- Job: closes the front of a servo motor, carries its main bearing and bolts it to the machine. 5,000 a year.
- Datum: the mounting face and shaft axis; distances run rearward.
- Machine: a bore for a 114.3 h7 pilot, 3.2 high; four M12 bolts on a 200 circle at 45°; flange 180 square.
- Housing: 180 square, less a channel along each corner that leaves room for the M12 heads; the channels' walls are 59 mm from the axis. Its end is at 18 mm, with a 158 H7 bore and four M8 threads on a 185 circle, each 30° clockwise from a centre line, seen from the rear. The joint must keep water out. Nothing outside the pilot may stand proud of the mounting face.
- Bearing: 40 x 90 x 23, from 9 to 32 mm, held both ways. A flat retainer, 141 outside and 80 inside, clamps it from behind with four M5 screws on a 126 circle at 45°.
- Shaft: 40 mm, with a circlip 49.5 across from 7.25 to 9 mm. An optional 40 x 55 x 7 oil seal must fit at the front.
- Loads: about 1 kN across and 392 N along at the bearing; 120 N m.

Pilot, bearing and housing must share one axis, while the metal between them only has to be stiff. A die casting in A380, turned on both sides, gives both.

The bearing seat is 90 JS6. Its hub ends at 31.75 mm, 0.25 short of the bearing, so the retainer clamps the ring and not the hub. The spigot is 157.96 mm, with an O-ring groove.

Between hub and rim is a 4 mm web with eight 3 mm ribs. Pockets core out the rim and the flange corners, which keeps the casting near one thickness, while solid bosses remain round the M12 holes.

The M8 heads sit in recesses with 7 mm of metal under them, so their tops are 3 mm below the mounting face.

The 55 H8 seal seat opens at the pilot's end and is 7 mm deep. Behind it the passage is 41 mm, a 0.5 mm gap round the shaft, and then opens to 56 mm for the circlip.

CAD program (CadQuery, mm):

```python
"""Front shield."""

import math
import cadquery as cq

FRAME = 180
HALF = FRAME / 2
CHANNEL = 59  # axis to the walls of the corner channels
FLANGE_T = 18
TIE_R, TIE_ANGLE = 92.5, 60  # the shield screws stand in a pinwheel
TIE_HOLE = 9
TIE_RECESS = 14.5
TIE_GRIP = 7
STOCK = 0.5  # on machined faces
DRAFT_OUT, DRAFT_IN = 1.2, 2
WALL = 4
LEAD_IN = 0.5
PITCH = {3: 0.5, 4: 0.7, 5: 0.8, 8: 1.25, 12: 1.75}
TAP_DRILL = {3: 2.5, 4: 3.3, 5: 4.2, 8: 6.8, 12: 10.2}
FRONT_SEAT = 158
SPIGOT_L, SPIGOT_PLAY, SPIGOT_WALL = 7, 0.04, 3.5
SEAL_GROOVE_W = 2.7
SEAL_GROOVE_DEPTH = 1.6
SEAL_OFFSET = 3.5
RIB_T = 3
FRONT_WEB = 7
POCKET_WALL, POCKET_R, POCKET_FLOOR_R = 3.5, 1.3, 0.6
FLANGE_CORNER_D = 233
BOLT_CIRCLE, BOLT_HOLE = 200, 13.5  # 180 frame servo flange; the channels take ISO 4762 M12 cap screws on ISO 7092 washers, 20 across, at 55 N m
PILOT_D, PILOT_H, PILOT_WALL = 114.3, 3.2, 4  # 180 frame servo pilot, h7
FRONT_BEARING = (40, 90, 23)  # 6308
FRONT_BEARING_AT, FRONT_SHOULDER_D, FRONT_PASSAGE = 9, 80, 41
WEB_AT, CLIP_ROOM_D, CLIP_ROOM_AT = 4, 56, 6.5  # the front shield's web lies behind its mounting face
OIL_SEAL_D, OIL_SEAL_W = 55, 7
OIL_SEAL_FLOOR = OIL_SEAL_W - PILOT_H
FRONT_BEARING_END = FRONT_BEARING_AT + FRONT_BEARING[2]
FRONT_HUB_END = FRONT_BEARING_END - 0.25  # the retainer nips the outer ring by 0.07 to 0.31
RETAINER_D = 141
RETAINER_SCREW_R = 63
RETAINER_THREAD = 11


def tan(degrees):
    return math.tan(math.radians(degrees))


def polar(radius, degrees):
    return radius * math.cos(math.radians(degrees)), radius * math.sin(math.radians(degrees))


def circle_of(radius, first, count=4):
    return [polar(radius, first + 360 * k / count) for k in range(count)]


TIES = circle_of(TIE_R, TIE_ANGLE)
BOLTS = circle_of(BOLT_CIRCLE / 2, 45)
RETAINER_SCREWS = circle_of(RETAINER_SCREW_R, 45)


def turned(points):
    """The solid of revolution about z of a list of (radius, z) or (radius, z, fillet)."""
    outline = [point[:2] for point in points]
    half = cq.Sketch().polygon(outline + outline[:1])
    for r, z, *rounded in points:
        if rounded:
            half = half.reset().vertices(cq.selectors.NearestToPointSelector((r, z, 0))).fillet(rounded[0])
    return cq.Workplane("XZ").placeSketch(half.reset()).revolve(360, (0, 0, 0), (0, 1, 0))


def drill_depth(d, thread):
    """How deep the full diameter of a tap drill goes."""
    return thread + 2.5 * PITCH[d]


def tapped(d, thread):
    """A blind tapped hole, down from z = 0: thread, run-out and the drill's point."""
    r, deep = TAP_DRILL[d] / 2, drill_depth(d, thread)
    return turned([(0, 0), (d / 2, 0), (d / 2, -thread), (r, -thread), (r, -deep), (0, -deep - r * tan(20))])


def drafted(sketch, z_from, z_to, angle=DRAFT_IN, end_r=1.2):
    """A casting's core: the sketch at z_from, narrowing to a rounded end at z_to."""
    return (
        cq.Workplane("XY", origin=(0, 0, z_from))
        .placeSketch(sketch)
        .extrude(z_to - z_from, taper=angle)
        .faces(">Z" if z_to > z_from else "<Z")
        .edges()
        .fillet(end_r)
    )


def cut_at(body, tool, points, z=0):
    """The body less the tool at each of the points."""
    for x, y in points:
        body = body.cut(tool.translate((x, y, z)))
    return body


def cut_round(body, tool):
    """The body less the tool in each quarter."""
    for k in range(4):
        body = body.cut(tool.rotate((0, 0, 0), (0, 0, 1), 90 * k))
    return body


def spare_tie_boss(pocket, web):
    """Keeps a pocket off the metal round a shield screw, with its web to the spigot."""
    return (
        pocket.reset()
        .push([cq.Location((*TIES[0], 0), (0, 0, 1), TIE_ANGLE)])
        .circle(TIE_RECESS / 2 + 2.5, mode="s")
        .reset()
        .push([polar(TIE_R - 10, TIE_ANGLE)])
        .rect(20, web, TIE_ANGLE, mode="s")
        .reset()
    )


def rim_pocket(spigot_d, web):
    """One of the pockets that core a shield's rim where the housing's end covers it"""
    pocket = (
        cq.Sketch()
        .push([(0, HALF - POCKET_WALL - 15)])
        .rect(2 * (CHANNEL - POCKET_WALL), 30)
        .reset()
        .circle(spigot_d / 2 + 1, mode="s")
    )
    largest = max(spare_tie_boss(pocket, web), key=lambda face: face.Area())
    return cq.Sketch().face(largest).vertices().fillet(POCKET_R).reset()


def corner_pocket():
    """Pockets in the mounting face that core one of the flange's corners round the bolt's boss"""
    width, height = 43, HALF - POCKET_WALL - CHANNEL
    x, y = BOLTS[0]
    pocket = (
        cq.Sketch()
        .push([(HALF - POCKET_WALL - width / 2, HALF - POCKET_WALL - height / 2)])
        .rect(width, height)
        .reset()
        .circle(FLANGE_CORNER_D / 2 - POCKET_WALL, mode="i")
        .circle(FRONT_SEAT / 2 - 0.5, mode="s")
    )
    return (
        spare_tie_boss(pocket, FRONT_WEB)
        .push([cq.Location((x, y, 0), (0, 0, 1), 45)])
        .circle(BOLT_HOLE / 2 + POCKET_WALL, mode="s")
        .reset()
        .push([polar(BOLT_CIRCLE / 2 + 10, 45)])
        .rect(20, 6, 45, mode="s")
        .reset()
        .push([(x, y - 10)])
        .rect(10, 20, mode="s")
        .reset()
        .vertices()
        .fillet(POCKET_R)
        .reset()
    )


def bays(hub_r, rim_r, boss, boss_r):
    """The two bays between a shield's hub, rim, ribs and boss in one quarter."""
    middle = (RIB_T + HALF) / 2
    return (
        cq.Sketch()
        .push([(middle, middle)])
        .rect(HALF, HALF)
        .reset()
        .circle(rim_r, mode="i")
        .circle(hub_r, mode="s")
        .rect(2 * FRAME, RIB_T, 45, mode="s")
        .push([cq.Location((*boss, 0), (0, 0, 1), 45)])
        .circle(boss_r, mode="s")
        .reset()
        .vertices()
        .fillet(3)
        .reset()
    )


def spigot_profile(seat_d, face, way):
    """(radius, z) from the face outward along a spigot: O-ring groove, lead-in and end."""
    r = (seat_d - SPIGOT_PLAY) / 2
    root, near, far = seat_d / 2 - SEAL_GROOVE_DEPTH, SEAL_OFFSET - SEAL_GROOVE_W / 2, SEAL_OFFSET + SEAL_GROOVE_W / 2
    steps = [(r, 0), (r, near), (root, near), (root, far), (r, far), (r, SPIGOT_L - LEAD_IN), (r - LEAD_IN, SPIGOT_L)]
    return [(radius, face + way * z) for radius, z in steps]


def tie_recess(height):
    """The cored hole and head recess of a shield screw; z = 0 lies on the housing."""
    hole, recess = TIE_HOLE / 2, TIE_RECESS / 2
    return turned([(0, -STOCK), (hole, -STOCK), (hole + 0.4, TIE_GRIP), (recess - 0.3, TIE_GRIP, 0.5), (recess + 0.15, height), (0, height)])


def front_shield_casting():
    seat, shoulder, passage, clip = FRONT_BEARING[1] / 2, FRONT_SHOULDER_D / 2, FRONT_PASSAGE / 2, CLIP_ROOM_D / 2
    pilot, spigot, rim_top, hub_top = PILOT_D / 2, FRONT_SEAT / 2, FLANGE_T + SPIGOT_L + STOCK, FRONT_HUB_END + STOCK
    hub, rim, back, nose, web = seat + WALL, spigot - SPIGOT_WALL, FLANGE_T + STOCK, -PILOT_H - STOCK, WEB_AT + WALL
    seal, seal_floor = OIL_SEAL_D / 2, OIL_SEAL_FLOOR - STOCK
    flange = cq.Sketch().rect(FRAME, FRAME).circle(FLANGE_CORNER_D / 2, mode="i").vertices().fillet(3).reset()
    casting = cq.Workplane("XY", origin=(0, 0, back)).placeSketch(flange).extrude(-back - STOCK, taper=DRAFT_OUT)
    casting = casting.union(turned([(0, back), (spigot + 0.7, back), (spigot + STOCK, rim_top), (rim - 1, rim_top), (rim - 2, back + 2, 1), (RETAINER_D / 2 - 1.5, hub_top), (0, hub_top)]))
    casting = casting.cut(turned([(0, -STOCK), (rim, -STOCK), (rim - 0.4, WEB_AT, 1.5), (0, WEB_AT)]))  # relief in the mounting face
    casting = casting.union(turned([(0, WEB_AT + 1), (seal + WALL + 2.5, WEB_AT + 1), (seal + WALL + 2.5, WEB_AT), (seal + WALL, WEB_AT, 1.5), (seal + WALL - 0.4, nose), (0, nose)]))  # the oil seal's boss
    casting = casting.union(turned([(pilot + 2.5, WEB_AT + 1), (pilot + 2.5, WEB_AT), (pilot + 0.8, WEB_AT, 1), (pilot + STOCK, nose), (pilot - PILOT_WALL, nose), (pilot - PILOT_WALL - 0.5, WEB_AT, 1),
                                    (pilot - PILOT_WALL - 2.5, WEB_AT), (pilot - PILOT_WALL - 2.5, WEB_AT + 1)]))
    casting = cut_round(casting, drafted(bays(hub, rim, RETAINER_SCREWS[0], 5), hub_top + 0.5, web))
    casting = cut_round(casting, drafted(rim_pocket(FRONT_SEAT, FRONT_WEB), back, WALL, end_r=POCKET_FLOOR_R))
    casting = cut_round(casting, drafted(corner_pocket(), -STOCK, FLANGE_T - WALL, end_r=POCKET_FLOOR_R))
    casting = casting.cut(turned([(0, hub_top), (seat - 0.25, hub_top), (seat - 0.85, FRONT_BEARING_AT + STOCK, 0.6), (shoulder, FRONT_BEARING_AT + STOCK), (shoulder - 1.5, web, 1), (clip, web, 0.6),
                                  (clip - 0.4, CLIP_ROOM_AT, 0.6), (passage - STOCK, CLIP_ROOM_AT), (passage - 0.8, seal_floor), (seal - 0.7, seal_floor, 0.6), (seal - 0.25, nose), (0, nose)]))
    # the bosses are cored from both ends
    casting = cut_at(casting, turned([(0, WEB_AT - 1), (3.3, WEB_AT - 1), (2.5, 13, 1), (0, 13)]), RETAINER_SCREWS)
    casting = cut_at(casting, turned([(0, hub_top), (1.9, hub_top), (1.4, hub_top - 10, 0.6), (0, hub_top - 10)]), RETAINER_SCREWS)
    casting = cut_at(casting, turned([(0, -STOCK), (BOLT_HOLE / 2 - 0.25, -STOCK), (BOLT_HOLE / 2 - 1, back), (0, back)]), BOLTS)
    return cut_at(casting, tie_recess(FLANGE_T + STOCK).rotate((0, 0, 0), (1, 0, 0), 180), TIES, FLANGE_T)


seat, pilot, seal, passage, far = FRONT_BEARING[1] / 2, PILOT_D / 2, OIL_SEAL_D / 2, FRONT_PASSAGE / 2, FRAME
shield = front_shield_casting()
shield = shield.cut(turned([(0, OIL_SEAL_FLOOR), (seal, OIL_SEAL_FLOOR), (seal, LEAD_IN - PILOT_H), (seal + LEAD_IN, -PILOT_H), (pilot - LEAD_IN, -PILOT_H), (pilot, LEAD_IN - PILOT_H), (pilot, 0),
                            (far, 0), (far, -10), (0, -10)]))  # oil seal's seat, pilot and mounting face
shield = shield.cut(turned([(far, FLANGE_T), *spigot_profile(FRONT_SEAT, FLANGE_T, 1), (FRONT_SEAT / 2 - SPIGOT_WALL - 2, FLANGE_T + SPIGOT_L), (RETAINER_D / 2, FRONT_HUB_END), (seat + LEAD_IN, FRONT_HUB_END),
                            (seat, FRONT_HUB_END - LEAD_IN), (seat, FRONT_BEARING_AT), (passage, FRONT_BEARING_AT), (passage, -1), (0, -1), (0, 40), (far, 40)]))  # spigot and bearing seat
shield = shield.cut(cq.Workplane("XY").pushPoints(BOLTS).circle(BOLT_HOLE / 2).extrude(1.5 * FLANGE_T, both=True))
shield = cut_at(shield, tapped(5, RETAINER_THREAD), RETAINER_SCREWS, FRONT_HUB_END)

result = shield
```
